A robot's deck frame must stand clear of the vehicle under it, because leads up to 8 mm thick cross between the two and need at least 30 mm of height. Two of these spacers, 600 mm apart, carry the deck.

Datum: the vehicle's mid-length and its top face.

- Below: a 10 mm aluminium top plate with M10 threads at −565, −150, 180 and 565 mm, in line. Its supporting wall, 12 mm thick, runs parallel to that line, with its middle 38 mm to one side.
- Above: cross rails 50 mm wide, centred on the same four places. Long M10 screws pass down through rails and spacer into the threads.
- Load: about 4 kN down on one spacer when the arm reaches sideways, and a light pull on the other.
- Room: 1300 mm long, 100 mm wide.
- 24 a year.

What matters is where the 4 kN lands. The vehicle's top plate is only 10 mm of aluminium, so the load should go straight down into the wall beneath it. A rectangular steel tube 80 mm wide, centred on the threads, puts one of its sides directly over that wall.

I take 80 × 40 × 4 mm S235. The height gives 40 mm for the leads. The tube weighs 8.2 kg, where a solid bar would weigh about 31 kg. The cross rails bridge both sides of the tube, so the screws' clamping force runs down its sides and doesn't dish the upper wall.

It is sawn to 1220 mm, which supports the outermost rails over their full width with 20 mm to spare. Four 11 mm holes are drilled through both walls in a jig. Then it is powder coated. Nothing is welded or tapped, and the piece is the same for both sides.

The model, in CadQuery:

```python
"""Riser."""

import cadquery as cq


CLEAR = {3: 3.4, 4: 4.5, 5: 5.5, 6: 6.6, 8: 9, 10: 11, 12: 13.5}
LOAD_Y = (-565, -150, 180, 565)
RISER_W, RISER_H, RISER_L, RISER_WALL = 80, 40, 1220, 4


def box_tube(width, height, wall, length):
    """Steel hollow section along y, standing on z = 0."""
    bore = (
        cq.Workplane("XY", origin=(0, 0, height / 2))
        .box(width - 2 * wall, length, height - 2 * wall)
        .edges("|Y")
        .fillet(wall)
    )
    return (
        cq.Workplane("XY", origin=(0, 0, height / 2))
        .box(width, length, height)
        .edges("|Y")
        .fillet(2 * wall)
        .cut(bore)
    )


def make_riser():
    return (
        box_tube(RISER_W, RISER_H, RISER_WALL, RISER_L)
        .copyWorkplane(cq.Workplane("XY", origin=(0, 0, RISER_H)))
        .pushPoints([(0, y) for y in LOAD_Y])
        .hole(CLEAR[10])
    )


result = make_riser()
```
